Fingers must be kept out of the gap in front of and above a toggle clamp's upper link pivot, where a handle with straps 13.2 mm apart turns about 72° against the link. The part sits on the pivot's 6.9 mm bush between link cheeks 5.6 mm apart and has to turn with the link, whose 2.5 mm front web, joined to the cheeks by bends of 2 mm inside radius, has its inner face 10 mm ahead of the pivot and its top edge 7 mm below it. A cross-bridge on the handle passes 22.9 mm from the pivot; the part carries only the push of a finger, among oil and chips, and 30,000 are made a year.

With no working load, a single PA6 moulding is enough. A lobe 3.8 mm thick stands in the middle of the gap and leaves 4.7 mm to each strap, too narrow for a finger. It reaches about 20 mm from the pivot, so it sweeps under the handle's bridge with more than 2 mm to spare.

A hub of 10 mm diameter and 5.5 mm length centres it between the cheeks. Its hole is 7.1 mm at the narrowest, loose on the 6.9 mm bush.

To make it follow the link, the lobe has a notch that fits over the web's top edge with 0.05 mm of play, and a foot that hangs behind the flat of the web at 0.35 mm. The foot's edges clear the web's bends by only 0.04 mm; if they touch, the loose hole lets the guard move back by up to 0.1 mm. That is too little for a web bent 0.2 mm too near the pivot, so the foot's two front edges must get a bevel of 0.5 mm, which leaves 0.26 mm at the bends. No screw or clip is needed.

The mould parts on the middle plane. Lobe, hub and hole all have 0.75° of draft to both sides. The front corner is rounded to 14 mm, as it faces the hand.

The model, in FreeCAD:

```python
"""Guard."""

import math
import FreeCAD as App
import Part
from FreeCAD import Vector

T = 2.5
CHEEK_GAP = 5.6
HANDLE_PIVOT = (8, 19)
KNEE = (8.5, 46.5)                            # link to arm: 4.8 degrees past dead centre, about 2.5 under full load
LEAN, CRANK = 1.5, 58                         # the closed handle leans forward; pivot to pivot on it
LINK_PIVOT = (HANDLE_PIVOT[0] - CRANK * math.sin(math.radians(LEAN)),
              HANDLE_PIVOT[1] + CRANK * math.cos(math.radians(LEAN)))
EYE = 6.5
LINK_X, LINK_Z = LINK_PIVOT[0] - KNEE[0], LINK_PIVOT[1] - KNEE[1]
WEB_X = -14.5
WEB_HIGH = 23.5
GUARD_T, GUARD_NOSE, GUARD_TOP, GUARD_R = 3.8, -15, 20, 14
GUARD_FOOT, GUARD_HOLE, HUB_D, HUB_L = -12, 7.1, 10, CHEEK_GAP - 0.1
NOTCH_X, NOTCH_Z = WEB_X + T + 0.35 - LINK_X, WEB_HIGH + 0.05 - LINK_Z
GUARD_SIDE = [(NOTCH_X, GUARD_FOOT, 1), (-1, GUARD_FOOT, 4), (EYE, -4, 6), (EYE, 8, 10), (3, GUARD_TOP, 3), (GUARD_NOSE, GUARD_TOP, GUARD_R),
              (GUARD_NOSE, 2, GUARD_R), (GUARD_NOSE + 2, NOTCH_Z, 1), (NOTCH_X, NOTCH_Z, 0.3)]
DRAFT = 0.75


def outline(corners, y, inset):
    """A wire at y through counterclockwise corners (x, z, radius), moved inwards by inset."""
    points = [Vector(x, y, z) for x, z, r in corners]
    arcs = []
    for i, (x, z, r) in enumerate(corners):
        p = points[i]
        a = (points[i - 1] - p).normalize()
        b = (points[(i + 1) % len(points)] - p).normalize()
        half = a.getAngle(b) / 2
        middle = (a + b).normalize()
        centre = p + middle * (r / math.sin(half))
        convex = a.z * b.x - a.x * b.z > 0
        scale = (r - inset if convex else r + inset) / r
        start = centre + (p + a * (r / math.tan(half)) - centre) * scale
        end = centre + (p + b * (r / math.tan(half)) - centre) * scale
        arcs.append((start, centre - middle * (r * scale), end))
    edges = []
    for i, (start, mid, end) in enumerate(arcs):
        edges.append(Part.LineSegment(arcs[i - 1][2], start).toShape())
        edges.append(Part.Arc(start, mid, end).toShape())
    return Part.Wire(edges)


slope = math.tan(math.radians(DRAFT))
origin, out = Vector(0, 0, 0), Vector(0, -1, 0)

guard = Part.makeLoft([outline(GUARD_SIDE, 0, 0),
                       outline(GUARD_SIDE, -GUARD_T / 2, GUARD_T / 2 * slope)], True, True)
hub = Part.makeCone(HUB_D / 2, HUB_D / 2 - HUB_L / 2 * slope, HUB_L / 2, origin, out)
hole = Part.makeCone(GUARD_HOLE / 2, GUARD_HOLE / 2 + HUB_L * slope, HUB_L, origin, out)
guard = guard.fuse(hub).removeSplitter().cut(hole)
guard = guard.fuse(guard.mirror(origin, Vector(0, 1, 0))).removeSplitter()

result = guard
Part.show(result)
```
